Four of these hold up a round dining table in 1930s taste, 600 a year in all, each taking up to 700 N downward and about 37 N m of bending from sideways shoves, and its foot gets kicked and dragged. With the datum at the centre of the foot, x outward and z up, two horizontal arms 62 mm wide and 60 mm high butt against the leg at x = −30 mm, their undersides at z = 0 and z = 629, each with two 12 mm dowels projecting 30 mm, at y = 16 and 15 mm up, and at y = −16 and 45 mm up; the tabletop rests at z = 689. A levelling screw on the z axis runs in a flanged bushing with a 13 mm outer thread and reaches up to 28.8 mm into the foot; knees need the space beyond x = 55, and the visible face wants restrained vertical ornament without hand carving.

Strength hardly matters in a piece this stout; the joints and the look set its section. I use solid oak, 62 mm wide to lie flush with the arms and 60 mm deep, sawn to 689 mm.

The dowel holes go in 31 mm, just past the centre line, and the levelling screw's bore comes up that same line. With the bore 12 mm wide, 4 mm of oak remains beside the lower dowel hole. The bore is 32 mm deep, which clears the screw at its highest, and the 13 mm bushing thread bites 0.5 mm a side.

Three flutes are routed down the outward face with a 3/16 in round-nose cutter, 3 mm deep at 16 mm pitch. The cutter runs the full length, so there are no stopped ends to carve. A 15 mm rounded toe takes the kicks, and the flutes fade out in it 6 mm above the foot.

Side edges are eased to 1.5 mm, but the two seats are left as full as the arm ends, so the joints close without a gap.

The part in OpenSCAD (millimetres):

```openscad
// Leg. Stands on z = 0 with its fluted face toward +x.

$fn = 96;

HEIGHT = 740;
FLOOR_GAP = 22; // under the legs and stretchers
TOP_T = 29; // stock board: MDF with 0.6 oak veneer on both faces
UNDERSIDE = HEIGHT - TOP_T;
FRAME_W = 62; // legs, stretchers and rails lie flush
EASE = 1.5; // radius of their free edges; it stops at every joint
BAR_H = 60;
LEG_T = 60; // along the radius
LEG_L = UNDERSIDE - FLOOR_GAP;
SEATS = [0, LEG_L - BAR_H]; // where stretcher and rail meet a leg, from its foot
TOE_R = 15;
FLUTES = 3;
FLUTE_PITCH = 16;
FLUTE_W = 25.4 * 3 / 16; // 3/16 in round-nose cutter
FLUTE_DEPTH = 3;
DOWEL_D = 12;
DOWEL_L = 60;
DOWEL_INSET = 15; // from a bar's faces
DOWEL_DEPTH = DOWEL_L / 2 + 1;
DOWEL_Y = FRAME_W / 2 - DOWEL_INSET;
BAR_DOWELS = [[DOWEL_Y, DOWEL_INSET], [-DOWEL_Y, BAR_H - DOWEL_INSET]]; // diagonal, either side of the glide's bore
LEG_DOWELS = [for (seat = SEATS, d = BAR_DOWELS) [d[0], seat + d[1]]];
BUSHING_PILOT = 12;
BUSHING_DEPTH = 32;

EPS = 0.01;
EASE_STEP = 360 / $fn;

// the easing arc: half width across y, and inset of the outline there
function ease_y(a) = FRAME_W / 2 - EASE + EASE * sin(a);
function ease_inset(a) = EASE * (1 - cos(a));

module leg() {
    hull()
        for (a = [0 : EASE_STEP : 90]) {
            y = ease_y(a);
            inset = ease_inset(a);
            translate([-LEG_T / 2 + inset, -y, inset])
                cube([LEG_T - TOE_R - inset, 2 * y, LEG_L - 2 * inset]);
            translate([-LEG_T / 2 + inset, -y, TOE_R])
                cube([LEG_T - 2 * inset, 2 * y, LEG_L - TOE_R - inset]);
            translate([LEG_T / 2 - TOE_R, 0, TOE_R])
                rotate([90, 0, 0])
                    cylinder(r = TOE_R - inset, h = 2 * y, center = true);
        }
}

// each seat is as full as its bar's end: the joint closes flush
module seats() {
    for (seat = SEATS)
        hull()
            for (a = [0 : EASE_STEP : 90]) {
                y = ease_y(a);
                inset = ease_inset(a);
                translate([-LEG_T / 2, -y, seat + inset])
                    cube([EASE + EPS, 2 * y, BAR_H - 2 * inset]);
            }
}

module flutes() {
    for (i = [0 : FLUTES - 1])
        translate([LEG_T / 2, (i - (FLUTES - 1) / 2) * FLUTE_PITCH, 0])
            linear_extrude(LEG_L + EPS)
                hull()
                    for (side = [-1, 1])
                        translate([side * (FLUTE_DEPTH - FLUTE_W / 2), 0])
                            circle(d = FLUTE_W);
}

module dowels() {
    for (p = LEG_DOWELS)
        translate([-LEG_T / 2 - EPS, p[0], p[1]])
            rotate([0, 90, 0])
                cylinder(d = DOWEL_D, h = DOWEL_DEPTH + EPS);
}

module bushing() {
    translate([0, 0, -EPS])
        cylinder(d = BUSHING_PILOT, h = BUSHING_DEPTH + EPS);
}

difference() {
    union() {
        leg();
        seats();
    }
    flutes();
    dowels();
    bushing();
}
```
